Solar cells 156 mm square ride on a translucent belt, 140 mm wide and 1 mm thick, past a camera that sees them against a light from below. This piece supports the belt between two 30 mm rollers with axes 560 mm apart; the belt slides on it level with the rollers' tops. Measured from the first axis, the light's centre lies at 312 mm. The light is a panel 170 mm square and 6 mm thick, its corners rounded to 6 mm, with a socket 10 mm across on its underside, 79 mm sideways from its centre. Side plates with facing sides 190 mm apart hold the piece by M5 screws at 50 and 510 mm, 5 mm below the sliding surface. A cell weighs about 11 g. We need 200 a year.

The bed must be flat, hold a light flush and take screws in its edges. A 10 mm plate of 6061, milled and anodised, does all three.

It is 190 mm wide, to fill the space between the side plates, and 520 mm long, which leaves 5 mm to each roller. The M5 threads sit in the middle of the 10 mm edge with 2.5 mm of metal above and below. There are four, 12 mm deep, at 50 and 510 mm in both long edges; without them nothing would hold the bed between the side plates. Their 4.2 mm core holes go 15 mm deep, which leaves the tap 3 mm to run out.

The pocket for the light is 170.4 mm square and 6.2 mm deep. The panel drops in with 0.2 mm of play all round and lies 0.2 mm below the surface, so the belt doesn't rub on it. A floor of 3.8 mm remains. Corner radii of 6 mm suit an ordinary end mill. A 12 mm hole in the floor lets the socket through with 1 mm to spare all round, 3 mm outside the belt's edge. On a whole floor the panel would stand on its socket, and any socket taller than 0.2 mm would lift it into the belt. There is a hole 79 mm to each side of the light's centre, so the panel can go in with its lead toward either side plate and all the beds are alike.

The model, in OpenSCAD:

```openscad
// Feed bed.

$fn = 96;

FEED_CONVEYOR_START = 1590;
FEED_CONVEYOR_SPAN = 560;
SMALL_HALF = 95;
BED_T = 10;
CAMERA_X = 1902;
BACK_LIGHT = [170, 6];  // size, thickness
BED_SCREW_INSET = 50;  // from each roller's axis

clearance = 0.2;
pocket_radius = 6;
socket_hole = 12;
socket_y = 79;  // from the light's centre
m5_core = 4.2;  // tapped M5, 12 deep
m5_core_depth = 15;
eps = 0.01;

// A square with round corners, centred on the origin.
module rounded_square(size, radius) {
    offset(r = radius)
        square(size - 2 * radius, center = true);
}

difference() {
    translate([20, -SMALL_HALF, -BED_T])
        cube([FEED_CONVEYOR_SPAN - 40, 2 * SMALL_HALF, BED_T]);

    // Pocket for the back light, under the camera
    translate([CAMERA_X - FEED_CONVEYOR_START, 0, -BACK_LIGHT[1] - clearance])
        linear_extrude(height = BACK_LIGHT[1] + clearance + eps)
            rounded_square(BACK_LIGHT[0] + 2 * clearance, pocket_radius);

    // Holes for the light's socket, which may lie to either side
    for (side = [-1, 1])
        translate([CAMERA_X - FEED_CONVEYOR_START, side * socket_y, -BED_T - eps])
            cylinder(d = socket_hole, h = BED_T);

    // M5 threads for the side plates' screws, drawn as their core holes
    for (x = [BED_SCREW_INSET, FEED_CONVEYOR_SPAN - BED_SCREW_INSET], side = [-1, 1])
        translate([x, side * (SMALL_HALF + eps), -BED_T / 2])
            rotate([side * 90, 0, 0])
                cylinder(d = m5_core, h = m5_core_depth + eps);
}
```
